- Clamps the outer rings of a ball screw's thrust bearings into their housing.
- Housing: aluminium, top face 62 mm wide, with four M5 threads, 13 deep, on a 46 mm square about the screw's axis.
- The bearings are 47 mm outside and stand 0.2 mm above the housing.
- A lock nut, 32 mm outside and 10 high, turns with the screw directly above the inner ring and must not touch.
- A shaft coupling turns 40 mm above the housing.
- Load: up to 8.1 kN, pushing the rings upward at motor peak.
- Oily, occasionally damp. 120 a year.

A flat plate does this job. It is of S700MC steel, 60 mm square and 5 mm thick, laser cut, tumbled and zinc plated.

The 40 mm bore sits between two limits. It clears the turning lock nut by 4 mm all round, and still overlaps the 47 mm outer ring by 3.5 mm. Since the rings stand 0.2 mm proud, the plate bears on them and not on the housing, so the screws' pull goes into the bearings.

Thickness follows from the thrust. Each M5 screw holds 8.1 / 4 = 2 kN, about 11 mm outside the ring's contact. Across the 41 mm of plate at that corner, 5 mm thick, the bending stress is 2000 × 11 / (41 × 25 / 6) = 130 MPa, well under the steel's 700 MPa. The middle of each side is weaker, as only 10 mm of plate is left there beside the bore. Half the thrust, 4050 N, bends these two strips. Its lever is 9.2 mm, from the screws, 23 mm off the centre line, to the middle of the half ring's push, 13.8 mm off it. The stress is 4050 × 9.2 / (20 × 25 / 6) = 450 MPa, nearly twice the 235 MPa at which S235 yields, so at motor peak a plate of that steel would bend for good and let the bearings shift. That is why the steel is S700MC: it yields at 700 MPa, over 1.5 times the stress. Screws 16 mm long reach nearly 11 mm into the housing.

The part in CadQuery (millimetres):

```python
"""Bearing retainer."""

import cadquery as cq

CLEAR = {3: 3.4, 4: 4.5, 5: 5.5, 6: 6.6, 8: 9, 10: 11, 12: 13.5}
THRUST_LIP = 38
RETAINER_T = 5  # in S700MC; S235 would yield beside the bore

result = (
    cq.Workplane("XY")
    .box(60, 60, RETAINER_T, centered=(True, True, False))
    .edges("|Z")
    .fillet(5)
    .faces(">Z")
    .workplane(origin=(0, 0, RETAINER_T))
    .hole(THRUST_LIP + 2)
    .faces(">Z")
    .workplane(origin=(0, 0, RETAINER_T))
    .rarray(46, 46, 2, 2)
    .hole(CLEAR[5])
)
```
